The lid of a 21-litre oil tank also carries the press's whole power unit. Positions are from its centre, x lengthwise. The tank's rim, 490 x 310 mm outside with a foam gasket, takes M6 screws at x ± 235, y ± 80 and at x -160, 0 and 160, y ± 145. At x -115 stands a 10.5 kg motor on a pump housing. The housing hangs 144 mm wide into the tank; four M10 x 35 bolts on a 165 mm circle, at 45° to the x axis, pass through 24 mm of flanges. At x 125 sits a valve block, held from below by four M8 screws at 96 x 40 mm. Beneath it project 19 mm hexagon fittings at x 59.5 and 190.5, and a 16 mm valve end at x 93. A filler breather has a G1/2 thread 10 mm long. 300 a year.

Folded sheet would close the tank, but it would need nuts inside for the motor bolts and a welded socket for the breather. A 10 mm S235 plate takes these threads directly: the M10 bolts fill its thickness and so does the G1/2 thread. It also makes a flat seat for the valve block.

The outline matches the rim, with 5 mm corner radii. The plate is laser-cut; the small holes and threads are drilled and tapped, and it is powder coated.

The pump housing drops through a 146 mm hole with 1 mm to spare all round, which still leaves 4.5 mm of metal beside the M10 threads. Under the valve block, 25 mm holes clear the fittings' 22 mm corners and a 19 mm hole clears the valve end. Rim screws and block screws have 6.6 and 9 mm clearance holes. The breather goes at x 20, y -85, between motor and block.

The model, in FreeCAD:

```python
"""Tank lid."""

import math

import FreeCAD as App
import Part
from FreeCAD import Vector

G12 = 20.96
CLEAR = {3: 3.4, 4: 4.5, 5: 5.5, 6: 6.6, 8: 9, 10: 11}
PLATE = 10
TANK_L = 440
TANK_W = 260
TANK_LIP = 25
LID_L, LID_W = TANK_L + 2 * TANK_LIP, TANK_W + 2 * TANK_LIP
END_HOLES = [(x * (LID_L / 2 - 10), y) for x in (-1, 1) for y in (-80, 80)]
SIDE_HOLES = [(x, y * (LID_W / 2 - 10)) for x in (-160, 0, 160) for y in (-1, 1)]
BREATHER = (20, -85)
MOTOR_X = -115
MANIFOLD_X = 125
MANIFOLD_L = 160
VALVE_X = -32
SIDE_PORT = 14.5
INLET_X, OUTLET_X = SIDE_PORT - MANIFOLD_L / 2, MANIFOLD_L / 2 - SIDE_PORT


def drills(points, diameter, x0=0):
    return [
        Part.makeCylinder(diameter / 2, PLATE + 2, Vector(x0 + x, y, -PLATE - 1))
        for x, y in points
    ]


lid = Part.makeBox(LID_L, LID_W, PLATE, Vector(-LID_L / 2, -LID_W / 2, -PLATE))
upright = [e for e in lid.Edges if abs(e.tangentAt(e.FirstParameter).z) > 0.99]
lid = lid.makeFillet(5, upright)

holes = drills(END_HOLES + SIDE_HOLES, CLEAR[6])
holes += drills([BREATHER], G12)

motor_bolts = [
    (165 / 2 * math.cos(math.radians(a)), 165 / 2 * math.sin(math.radians(a)))
    for a in (45, 135, 225, 315)
]
holes += drills([(0, 0)], 2 * 73, MOTOR_X)
holes += drills(motor_bolts, 10, MOTOR_X)

manifold_bolts = [(x, y) for x in (-96 / 2, 96 / 2) for y in (-40 / 2, 40 / 2)]
holes += drills([(OUTLET_X, 0), (INLET_X, 0)], 25, MANIFOLD_X)
holes += drills([(VALVE_X, 0)], 19, MANIFOLD_X)
holes += drills(manifold_bolts, CLEAR[8], MANIFOLD_X)

result = lid.cut(holes)
Part.show(result)
```
